A rubber boot on a steering joint has a thick bead that sits in a groove of the steel housing. Something must squeeze that bead all round, for the life of the van.

- Seat on the rubber: 36.5 mm diameter, 2.5 mm wide.
- On one side stands a rubber lip of 38 mm diameter, on the other a step of 37.5 mm, beyond which the boot swells to 38.3 mm. The part comes from that side and has to pass over both.
- The bead doesn't turn or slide; the boot's wall beside it flexes with each wheel movement.
- The rubber will settle with age, and the squeeze must follow it.
- It goes on over the fitted boot. One per joint, 60,000 a year.

Rubber settles, so the clamp has to be a spring and not a band crimped to one size. A coil of 0.8 mm spring steel wire does this in one piece, and coiling it wastes almost nothing.

It has 1.9 turns. A single turn would leave a gap at its ends where the bead isn't pressed; here the second turn covers it. At a pitch of 0.9 mm the turns lie side by side and take 1.9 × 0.9 + 0.8 = 2.5 mm, the width of the seat.

In place, the coil is 36.3 mm inside, so the wire sinks 0.1 mm a side into the rubber. It is wound smaller than that, which keeps it pressing as the bead settles. The ends are free, so it can be spread over a sleeve and let go in the groove.

The model, in FreeCAD:

```python
"""Large ring, at its size in place on the bead; it is wound smaller."""

import math

import FreeCAD as App
import Part
from FreeCAD import Vector

BEAD_D = 36.5
WIRE_D, RING_PITCH, RING_TURNS, RING_BITE = 0.8, 0.9, 1.9, 0.1  # the ring sinks into the rubber by its bite, on each side
LARGE_RING_D = BEAD_D + WIRE_D - 2 * RING_BITE
diameter = LARGE_RING_D

coil = Part.Wire(Part.makeHelix(RING_PITCH, RING_TURNS * RING_PITCH, diameter / 2).Edges)
start = Vector(diameter / 2, 0, 0)
direction = Vector(0, math.pi * diameter, RING_PITCH)
profile = Part.Wire(Part.makeCircle(WIRE_D / 2, start, direction))
ring = coil.makePipeShell([profile], True, True)

result = ring
Part.show(result)
```
